At each end of the aisle an end stop catches the stacker crane's buffer. We need the piece that ties this stop to the concrete slab.

Datum: the floor at the rail's end, on the rail's centreline; y points away from the crane.
- An impact plate, 180 wide and 19 thick, stands on your part with its front face at y = 0.
- Two upright ribs, 12.7 thick, stand behind it at x = ±60, from y = 19 to 399.
- The rail ends at y = 0, so stay behind that line.

In the worst collision the buffer pushes with 62 kN along +y, 460 above the floor. The stop must neither slide nor tip. It is indoors. We build 40 a year.

The push makes 62 kN × 0.46 m = 28.5 kN m, which tips the stop about its far edge. A long foot keeps the anchor forces down, so the plate is 420 long, just past the ribs, and 300 wide.

Four 22 mm holes for M20 anchors lie at x = ±115, y = 50 and 370. The front pair is 370 from the tipping edge and takes about 38 kN a bolt. Each of these bolts pulls 49 outside a rib's face. If some 110 of the plate's width resists, 25.4 mm of S355 sees about 160 MPa.

The holes also leave room for a socket beside the ribs. The outline is laser cut with corners of 3 and the holes are drilled in a jig. At 40 a year a flat plate needs no other tooling, and it welds directly to plate and ribs before painting.

The model, in FreeCAD:

```python
"""Stop foot; the origin is the middle of its underside, at y = 210 from the rail's end."""

import FreeCAD as App
import Part
from FreeCAD import Vector

BOTH = (-1, 1)
T25 = 25.4


def holes(part, d, t, points):
    """Through holes along z."""
    return part.cut([Part.makeCylinder(d / 2, t + 2, Vector(u, v, -1)) for u, v in points])


def plate(w, h, t, *patterns, r=3):
    """A rectangular plate with patterns of holes, each (diameter, centres)."""
    part = Part.makeBox(w, h, t, Vector(-w / 2, -h / 2, 0))
    corners = [e for e in part.Edges if abs(e.Vertexes[0].Z - e.Vertexes[1].Z) > t / 2]
    part = part.makeFillet(r, corners)
    for d, points in patterns:
        part = holes(part, d, t, points)
    return part


result = plate(300, 420, T25, (22, [(s * 115, t * 160) for s in BOTH for t in BOTH]))
Part.show(result)
```
